- The toothed part of a stepper motor's rotor. Four are used in each motor, so 400,000 a year.
- Datum: shaft axis.
- Shaft: 7.5 mm seat, light press fit with retaining compound.
- Magnets: two rings, 23 × 8 × 2 mm, magnetised along the axis, each glued between two cores whose teeth are set half a pitch, 3.6°, apart.
- Stator: 25 mm bore, eight poles at 45°, two phases; a step moves the field by one pole and must turn the rotor 1.8°.
- Length: all four cores and both magnets fit between bearing-cap spigots 39.5 mm apart.
- Torque: 0.7 N m in all, 0.175 N m a core.
- The gap to the stator must be as small as running allows, about 0.065 mm.
- Up to 600 rpm, indoors.

A quarter of a tooth pitch must equal 1.8°, so the core has 50 teeth at 7.2°.

It is a stack of seventeen 0.5 mm plates of electrical steel, stamped and interlocked. The gaps between teeth are 0.9 mm wide and 0.6 mm deep with round floors. They leave teeth 0.66 mm wide, more than the plate's thickness, which the punch needs.

Each core is 8.5 mm long. Four of them and two magnets make 38 mm, which leaves 0.75 mm to the spigot at each end.

Stamping cannot hold a 0.065 mm gap. The teeth therefore keep grinding stock, and all four cores are ground to 24.87 mm in one pass on the built rotor. The 7.5 mm bore is sized for the press fit. The core is the same from both sides, so one part serves all four places. Its round bore has no key: a toothed nest sets the half-pitch turn across each magnet as the cores are pressed on.

The part in build123d (millimetres):

```python
"""Rotor core."""

from build123d import *

BORE_D, AIR_GAP = 25, 0.065
ROTOR_D = BORE_D - 2 * AIR_GAP
ROTOR_TEETH, TOOTH_GAP, TOOTH_HEIGHT = 50, 0.9, 0.6
CORE_LENGTH = 8.5
CORE_BORE = 7.5
stock = 0

with BuildPart() as core:
    with BuildSketch():
        Circle(ROTOR_D / 2 + stock)
        with PolarLocations(ROTOR_D / 2, ROTOR_TEETH):
            SlotOverall(2 * TOOTH_HEIGHT, TOOTH_GAP, mode=Mode.SUBTRACT)
        Circle(CORE_BORE / 2 - stock, mode=Mode.SUBTRACT)
    extrude(amount=CORE_LENGTH)

result = core.part
```
